Staff pull this handle with finger and thumb to release an optical plug from a full row of ports at 14.25 mm pitch. It is fixed to a steel strip 0.2 mm thick that comes out of the plug 4.2 above the cord's axis; behind the plug's rear face the strip is 5 wide, then 7.2 wide from 1.1 to 4.7 mm, with two 1.6 holes at 2.9, ±1.7. The cord's round boot lies in the way: 5.6 across at the rear face, 5.4 at 19.5 mm, 4.2 at its end at 40.5. Fingers reach only the side below the cord, and nothing may stand more than 60 mm behind the rear face. The pull is up to 17 N over 2.5 mm of travel, at room temperature; 200,000 are needed a year.

The strip is above the cord and the fingers are below, so the handle has to cross the cord. It does so as two S-curved arms round a window 7.6 mm wide at the front and 9 at the back, which clears the boot on both sides.

TPU of Shore 64 D is firm enough to pull and still gives when a hand brushes it. It is injection moulded over the strip: plastic fills the two holes and closes round the wide head, so the joint does not rely on adhesion. The mould parts along the handle's middle line, and the window opens along the pull.

The arms are 1.1 mm thick and about 1.8 wide at their narrowest. Together they have 3.8 mm², so 17 N gives 4.5 MPa in plain tension; how far the pull straightens their curves is to be tested. The root stays 0.8 mm above the boot.

The grip is 12.6 mm wide, inside the pitch, has nine ribs, and ends 45 mm behind the rear face. The ribs are on its lower face, the one that fingers reach, and stand 0.3 mm proud of it. On the upper face, 1.1 mm further up, they would be about 0.5 mm under the boot, where no finger reaches, and fingers would pull on a smooth face.

The model, in FreeCAD:

```python
"""Pull tab.

x = 0 is at the plug's nose, with the cord toward -x and z up: the plug's rear face is at x = -57.5, the cord's axis at z = -4.65.
The slider's tail is the steel strip that the tab is moulded on.
"""

import math

import FreeCAD as App
import Part
from FreeCAD import Vector

WIDTH = 13.55
HEIGHT = 8.55
SLIDER_T = 0.2
BLADE_HALF = 2.5
TAIL_X, TAIL_Z = (-62.2, -52.4), -0.45
HEAD_X, HEAD_HALF, KEY_D, KEYS = -58.6, 3.6, 1.6, [(-60.4, -1.7), (-60.4, 1.7)]  # the tab grips the tail's head and runs through its holes
TAB_X, TAB_T, TAB_EDGE, ROOT_HALF, GRIP_HALF = (-102.5, -57.6), 1.1, 0.25, 5.1, 6.3
WINDOW_X, WINDOW_R, WINDOW_HALF = (-87, -63.8), 3.8, 4.5
ARCH, ARCH_R, KNEE, KNEE_R, ROOT_T = (-68.8, -0.1), 12, (-80, -8.35), 3, 1.2
RIBS, RIB_X, RIB_PITCH, RIB_L = 9, -93.8, 1.25, 8.6


def round_uprights(shape, r, x=None):
    """Fillet the edges along z, or only those at x."""
    edges = [
        e
        for e in shape.Edges
        if abs(e.tangentAt(e.FirstParameter).z) > 0.999 and (x is None or abs(e.CenterOfMass.x - x) < 1e-5)
    ]
    return shape.makeFillet(r, edges)


def block(x0, x1, half, z0, z1, r=0.4):
    """A pad with round corners."""
    return round_uprights(Part.makeBox(x1 - x0, 2 * half, z1 - z0, Vector(x0, -half, z0)), r)


def mirrored(half):
    """An outline from its half on the +y side, listed toward -x."""
    return [*half, *[(x, -y) for x, y in half[::-1]]]


def prism(outline, z, height):
    """A plate with a straight-sided outline, from z up."""
    points = [Vector(x, y, z) for x, y in outline]
    return Part.Face(Part.makePolygon(points + points[:1])).extrude(Vector(0, 0, height))


def tab_line(offset, past=0):
    """Points of a line beside the pull tab's middle line, from its root over the arch to the grip.

    Each bend gives the start, middle and end of its arc.
    """
    corners = [(TAB_X[1] + past, TAIL_Z), ARCH, KNEE, (TAB_X[0] - past, KNEE[1])]
    points = [Vector(x, z, 0) for x, z in corners]
    normals = [Vector(a.y - b.y, b.x - a.x, 0).normalize() for a, b in zip(points, points[1:])]
    line = [points[0] + normals[0] * offset]
    for corner, n0, n1, radius in zip(points[1:-1], normals, normals[1:], (ARCH_R, KNEE_R)):
        r = math.copysign(radius, n0.cross(n1).z)
        middle = (n0 + n1).normalize()
        center = corner + middle * (r / n0.dot(middle))
        line += [center + n * (offset - r) for n in (n0, middle, n1)]
    line.append(points[-1] + normals[-1] * offset)
    return [Vector(p.x, WIDTH, p.y) for p in line]


(end, root), round_x = TAB_X, WINDOW_X[1] - WINDOW_R

a = tab_line(TAB_T / 2, past=0.5)
b = tab_line(-TAB_T / 2, past=0.5)
side = [
    Part.LineSegment(a[0], a[1]),
    Part.Arc(a[1], a[2], a[3]),
    Part.LineSegment(a[3], a[4]),
    Part.Arc(a[4], a[5], a[6]),
    Part.LineSegment(a[6], a[7]),
    Part.LineSegment(a[7], b[7]),
    Part.LineSegment(b[7], b[6]),
    Part.Arc(b[6], b[5], b[4]),
    Part.LineSegment(b[4], b[3]),
    Part.Arc(b[3], b[2], b[1]),
    Part.LineSegment(b[1], b[0]),
    Part.LineSegment(b[0], a[0]),
]
strip = Part.Face(Part.Wire([s.toShape() for s in side])).extrude(Vector(0, -2 * WIDTH, 0))

plan = prism(
    mirrored([(root, ROOT_HALF), (KNEE[0] - 2, GRIP_HALF), (end, GRIP_HALF)]),
    -2 * HEIGHT,
    4 * HEIGHT,
)
plan = round_uprights(plan, 1, end)

z = -2 * HEIGHT
p = [
    Vector(round_x, WINDOW_R, z),
    Vector(WINDOW_X[0], WINDOW_HALF, z),
    Vector(WINDOW_X[0], -WINDOW_HALF, z),
    Vector(round_x, -WINDOW_R, z),
]
opening = [
    Part.LineSegment(p[0], p[1]),
    Part.LineSegment(p[1], p[2]),
    Part.LineSegment(p[2], p[3]),
    Part.Arc(p[3], Vector(WINDOW_X[1], 0, z), p[0]),
]
window = Part.Face(Part.Wire([s.toShape() for s in opening])).extrude(Vector(0, 0, 4 * HEIGHT))
window = round_uprights(window, 0.4, WINDOW_X[0])


def is_rim(e):
    """Whether an edge runs round the tab's outline or its window, on either face."""
    x, tangent = e.CenterOfMass.x, e.tangentAt(e.getParameterByLength(e.Length / 2))
    return x < root - 0.1 and abs(tangent.z) < 0.9 and (abs(tangent.y) < 0.999 or x < WINDOW_X[0] + 0.1)


tab = strip.common(plan.cut(window))
tab = tab.makeFillet(TAB_EDGE, [e for e in tab.Edges if is_rim(e)])

# Root round the slider's tail, and the grip's ribs, on the lower face that fingers reach
tab = tab.fuse(block(root - 1.6, root, ROOT_HALF + 0.1, TAIL_Z - ROOT_T / 2, TAIL_Z + ROOT_T / 2 + 0.1, r=0.2))
tab = tab.fuse(block(WINDOW_X[1] + 0.3, root - 1, HEAD_HALF + 0.6, TAIL_Z - ROOT_T / 2, TAIL_Z + ROOT_T / 2 - 0.1))
rib = Part.makeCylinder(0.3, RIB_L).rotated(Vector(0, 0, 0), Vector(1, 0, 0), 90)
ribs = [
    rib.translated(Vector(RIB_X + (i - (RIBS - 1) / 2) * RIB_PITCH, RIB_L / 2, KNEE[1] - TAB_T / 2))
    for i in range(RIBS)
]
tail = prism(
    mirrored([(TAIL_X[1], BLADE_HALF), (HEAD_X, BLADE_HALF), (HEAD_X, HEAD_HALF), (TAIL_X[0], HEAD_HALF)]),
    TAIL_Z - SLIDER_T / 2,
    SLIDER_T,
)
for x, y in KEYS:
    tail = tail.cut(Part.makeCylinder(KEY_D / 2, 3 * SLIDER_T, Vector(x, y, TAIL_Z - 1.5 * SLIDER_T)))

result = tab.multiFuse(ribs).removeSplitter().cut(tail)
Part.show(result)
```
